Under the body of a cable-climbing robot, a sprung arm presses a measuring wheel onto the cable. Please design the piece on which the arm pivots.

Take the datum on the underside of the body's 5 mm plate, midway between two M4 screws that come down through it at Y ±9 mm. The pivot's axis runs along X, 14 mm below the plate at Y 0. The arm turns on a 12 mm bronze bush, whose end face must land on this piece at X +7. An M6 screw goes through the bush and reaches 11.5 mm past that face. The cable's crown is 56 mm below the plate. The wheel presses with 4 N, 50 mm from the pivot. Dry outdoor use; 60 a year.

With 4 N at the wheel, threads and seats set the size, not strength. A block sawn from 6061-T6 flat bar needs only drilling and tapping.

It is 14 mm wide, centred on the plate's screws, which puts one side at X +7 for the bush. The M6 thread runs right through, so the screw's 11.5 mm all find thread. The length of 28 mm leaves 5 mm beyond each M4 screw's axis. The height of 23 mm leaves 9 mm below the pivot, so the bush's 6 mm radius lands fully on the face. The block's foot is then still 33 mm above the cable.

The M4 threads are blind and 9.5 mm deep. They stand 9 mm to either side of the pivot screw and don't meet it.

CAD program (CadQuery, mm):

```python
"""Wheel bracket."""

import cadquery as cq

M4_THREAD = 9.5  # depth of blind M4 threads
CHASSIS_Z = 308
WHEEL_PIVOT = (38, 294)
WHEEL_BRACKET, WHEEL_BOLT_Y = (14, 28, 23), 9
PITCH = {3: 0.5, 4: 0.7, 5: 0.8, 6: 1, 8: 1.25, 12: 1.5, 20: 1.5}


def tapped(body, points, d, depth):
    """Blind threads, with the tap drill's hole running on beneath."""
    return (
        body.pushPoints(points)
        .hole(d, depth)
        .pushPoints(points)
        .hole(d - PITCH[d], depth + 1.5 * PITCH[d])
    )


bracket = cq.Workplane("XY").rect(*WHEEL_BRACKET[:2]).extrude(-WHEEL_BRACKET[2])
bracket = tapped(bracket, [(0, s * WHEEL_BOLT_Y) for s in (-1, 1)], 4, M4_THREAD)

pivot = (
    cq.Workplane("YZ", origin=(0, 0, WHEEL_PIVOT[1] - CHASSIS_Z))
    .circle(6 / 2)
    .extrude(WHEEL_BRACKET[0], both=True)
)

result = bracket.cut(pivot)
```
